This shaft turns the rotor of a hand-operated tap switch in transformer oil, and insulates it from the earthed spindle above. Heights count from the top of the tank cover. The spindle's tail, 15.92 mm across, reaches down from 0 to -24 and is held by a 5 mm cross pin at -12, 1.2 mm off the axis. A tube of 28 mm bore surrounds the shaft down to a fixed deck, whose upper face is at -100 and lower face at -110, with a 22.5 mm hole. The rotor is 16 mm thick with a 19 mm bore, its top at -122, and takes a 6 mm peg at -128, 1.2 mm off the axis and square to the pin. Torque is 10 N m, and the rotor sits about 10 kV above earth. If the knob above is removed, the shaft may drop by no more than 3 mm. We make 150 a year.

Insulation and torque point to one material: ground glass-epoxy rod, turned at both ends. The rod stays 25 mm across inside the tube. At -98 it steps down to a 22 mm journal that runs in the deck, so with the knob off the shoulder lands on the deck after 2 mm.

The rotor's seat is 18.92 mm across, a close sliding fit in 19. The 6.1 mm peg hole crosses it at -128. This is the weakest section, and 10 N m puts about 11 MPa of shear in it. A 16 mm socket, 25 mm deep, takes the spindle's tail.

Both cross holes lie 1.2 mm off the axis, so neither spindle nor rotor can be pinned half a turn out, which would leave the handle showing the wrong tap. One jig drills both, because their angle to each other sets the rotor against the lever.

CAD program (CadQuery, mm):

```python
"""Tap shaft."""

from math import radians, tan
import cadquery as cq

DRILL_POINT = 140
EDGE = 0.5
TAP_SPIGOT = 2
TAP_DEPTH = 100
TAP_TAIL = 16
TAP_TAIL_L = 24
TAP_PLAY = 0.08
TAP_SHAFT, TAP_JOURNAL, TAP_SEAT, TAP_DROP, REAMED = 25, 22, 19, 2, 0.5  # with the knob off, the shaft drops onto the deck
CROSS_PIN = 5
PIN_OFFSET = 1.2
TAIL_PIN_Z = -12
DECK_T = 12
DECK_UNDER = TAP_SPIGOT - TAP_DEPTH - DECK_T
ROTOR_T = 16
ROTOR_TOP = DECK_UNDER - 12
PEG_DOWN = 6
PEG_HOLE = 6.1


def turned(profile):
    """A solid of revolution about z from (radius, z) corners."""
    return cq.Workplane("XZ").polyline(profile).close().revolve(360, (0, 0), (0, 1))


def point_length(d, angle=DRILL_POINT):
    return d / 2 / tan(radians(angle / 2))


def drilled(d, depth, angle=DRILL_POINT):
    """A blind hole, down from z = 0."""
    return turned([(0, 0), (0, -depth - point_length(d, angle)), (d / 2, -depth), (d / 2, 0)])


TAIL_PIN = cq.Workplane("XZ", origin=(PIN_OFFSET, 0, TAIL_PIN_Z))
PEG = cq.Workplane("YZ", origin=(0, PIN_OFFSET, ROTOR_TOP - PEG_DOWN))

r, journal, seat = TAP_SHAFT / 2, TAP_JOURNAL / 2, (TAP_SEAT - TAP_PLAY) / 2
foot, catch = ROTOR_TOP - ROTOR_T, TAP_DROP - TAP_DEPTH
part = (
    turned([(0, foot), (seat - 2 * EDGE, foot), (seat, foot + 2 * EDGE), (seat, ROTOR_TOP), (journal, ROTOR_TOP), (journal, catch), (r, catch), (r, 0), (0, 0)])
    .cut(drilled(TAP_TAIL - REAMED, TAP_TAIL_L + 2))
    .cut(cq.Workplane("XY").circle(TAP_TAIL / 2).extrude(-(TAP_TAIL_L + 1)))
)
for place, d in ((TAIL_PIN, CROSS_PIN), (PEG, PEG_HOLE)):
    part = part.cut(place.circle(d / 2).extrude(TAP_SHAFT / 2, both=True))

result = part
```
